The working cell of a hydraulic breaker floats in a steel case, so that its blows do not hammer the arm. This part is the cushion that the cell stands on.

Datum: the tool's axis.

- The cell's foot is 170 mm square. From it a round nose, 150 mm across, continues downward.
- The case's bottom plate has a 156 mm hole for that nose. The gap between cell and plate is 22 mm once the case is bolted up.
- The case walls stand 95 mm from the axis at the sides, 102 mm in front and 100 mm at the back.
- Ten blows a second. When the operator leans on the tool with 30 kN, the cell rises by 2 mm, and it must not come loose from this cushion.
- Oil, grease and stone dust; 40 a year.

The cushion must never lose contact, because a gap would let the cell hammer. The gap is 22 mm and grows to 24 when the cell lifts, so the rubber is 25 mm thick when free. Bolting up squeezes it by 3 mm, or 12%, and 1 mm of squeeze is left at the worst moment. That 1 mm is easily lost: thick rubber sheet can be 1 mm under size, and rubber that stays squeezed takes a set, of which a third of the 3 mm is enough. So the sheet is measured before cutting, and refused below 25 mm; the buffer is measured whenever the cell is out, and replaced below 24.5 mm.

It is a flat piece of 80 Shore A nitrile rubber, which withstands the oil and grease, cut from sheet, with no mould. At 190 × 180 mm it reaches past the cell's foot on every side, and is cut to clear the case walls by at least 5 mm. Stretching it over the nose takes up to 2 mm of that; the rest gives it somewhere to bulge. The corners have a 24 mm radius.

The hole is 146 mm, 4 mm less than the nose. Stretched on, the buffer holds itself in the middle, stays in place while the cell is lowered into the case, and helps to keep dust from coming up along the nose.

CAD program (build123d, mm):

```python
"""Bottom buffer. It is stretched over the cell's nose. Z is the tool's axis, from the buffer's underside up; X points to the front."""

import cmath
import math
from build123d import *

BUFFER_T = 25
NOSE_D = 150


class Round(tuple):
    """A corner of an outline that wraps round a centre: Round(x, y, radius)."""

    def __new__(cls, x, y, radius):
        return super().__new__(cls, (x, y, radius))


def pair(point):
    return (point.real, point.imag)


def tangents(corners):
    """The straight runs between the corners of an anticlockwise outline."""
    circles = [(complex(c[0], c[1]), c[2] if isinstance(c, Round) else 0) for c in corners]
    runs = []
    for (a, ra), (b, rb) in zip(circles, circles[1:] + circles[:1]):
        out = -1j * (b - a) / abs(b - a) * cmath.exp(1j * math.asin((ra - rb) / abs(b - a)))
        runs.append([a + ra * out, b + rb * out])
    return runs


def outline(*corners):
    """A sketch from its corners: (x, y) is sharp, (x, y, r) has a fillet, Round(x, y, r) wraps round a pin."""
    runs, arcs = tangents(corners), []
    ways = [(b - a) / abs(b - a) for a, b in runs]
    for k, corner in enumerate(corners):
        if len(corner) == 3:
            turn, radius = cmath.phase(ways[k] / ways[k - 1]), corner[2]
            if isinstance(corner, Round):
                turn %= math.tau
            else:
                runs[k - 1][1] -= ways[k - 1] * radius * math.tan(abs(turn) / 2)
                runs[k][0] += ways[k] * radius * math.tan(abs(turn) / 2)
            spoke = -1j * ways[k - 1] * math.copysign(radius, turn)
            arcs.append((runs[k - 1][1], runs[k - 1][1] - spoke + spoke * cmath.exp(0.5j * turn), runs[k][0]))
    with BuildSketch() as sketch:
        with BuildLine():
            for a, b in runs:
                if abs(b - a) > 1e-6:
                    Line(pair(a), pair(b))
            for arc in arcs:
                ThreePointArc(*map(pair, arc))
        make_face()
    return sketch.sketch


def oblong(x0, x1, y0, y1, radius=0):
    return [(x, y, radius) if radius else (x, y) for x, y in ((x0, y0), (x1, y0), (x1, y1), (x0, y1))]


def centred(width, height, radius=0):
    return oblong(-width / 2, width / 2, -height / 2, height / 2, radius)


t = BUFFER_T
shape = centred(190, 180, 24)
holes = [(0, 0, NOSE_D - 4)]
windows = ()

with BuildPart() as part:
    with BuildSketch():
        add(outline(*shape)) if isinstance(shape, list) else Circle(shape / 2)
        for d in {hole[2] for hole in holes}:
            with Locations(*[hole[:2] for hole in holes if hole[2] == d]):
                Circle(d / 2, mode=Mode.SUBTRACT)
        for window in windows:
            add(outline(*window), mode=Mode.SUBTRACT)
    extrude(amount=t)

result = part.part
```
